Curved guides run round a carton wheel and keep the cartons in their pockets. Pillars on the deck hold the guides up, three to each. Design the pillar.

- Datum: the deck's top face and the pillar's own axis, which stands 315 mm from the wheel's.
- The wheel sweeps out to 297 mm.
- Deck: 20 mm aluminium with a through M8 thread, under a 2 mm steel skin with a 9 mm hole. There is no access from below.
- The guide's underside is 181 mm above the deck. It is 10 mm thick, with a 5.5 mm hole on the pillar's axis, and comes off upward.
- Someone clearing a jam may push the guide with 20 N at one pillar. Cartons have 0.3 mm of play to it, and at most half of that may go.
- Wiped down every shift.
- Quantity: 240 a year.

With no access from below, the pillar has to screw itself into the deck. I turn it in one piece from 303 bar, which cuts freely and stands wiping.

Stiffness sets the diameter. At 16 mm, 20 N at the top moves it 20 x 181³ / (3 x 193,000 x 3,217) = 0.06 mm. A 10 mm bar would move 0.42 mm, more than all the play. At 16 mm it still clears the wheel by 10 mm.

The M8 stud is 14 mm long. Its first 2.5 mm are turned down to 6.2 mm, which passes the skin and lets the shoulder seat flat on it. The seat is what keeps the pillar upright.

A 4 mm cross hole, 15 mm up, takes a tommy bar for tightening, so the round surface needs no flats. The top has an M5 thread 14 mm deep for the guide's screw.

CAD program (CadQuery, mm):

```python
"""Arc pillar."""

import cadquery as cq

DECK_Z = 870
ARC_Z = 1051
PILLAR_D = 16
PILLAR_STUD = 14
PITCH = {3: 0.5, 4: 0.7, 5: 0.8, 6: 1, 8: 1.25, 10: 1.5, 12: 1.75, 16: 2}
LEAD_IN = 0.5


def tap(body, face, m, depth):
    """Blind threads, drilled three pitches deeper."""
    body = body.faces(face).workplane(origin=(0, 0, 0)).hole(m, depth)
    return body.faces(face).workplane(origin=(0, 0, 0)).hole(m - PITCH[m], depth + 3 * PITCH[m])


def turned(points):
    """Revolves a profile of (radius, z) about z."""
    return cq.Workplane("XZ").polyline(points).close().revolve(360, (0, 0, 0), (0, 1, 0))


length = ARC_Z - DECK_Z
tapped = True

r = PILLAR_D / 2
part = turned([
    (0, -PILLAR_STUD),
    (3, -PILLAR_STUD),
    (4, 1 - PILLAR_STUD),
    (4, -2.5),
    (3.1, -2.5),
    (3.1, 0),
    (r, 0),
    (r, length - LEAD_IN),
    (r - LEAD_IN, length),
    (0, length),
])
part = part.cut(cq.Workplane("YZ", origin=(0, 0, 15)).circle(4 / 2).extrude(PILLAR_D, both=True))
if tapped:
    part = tap(part, ">Z", 5, 14)

result = part
```
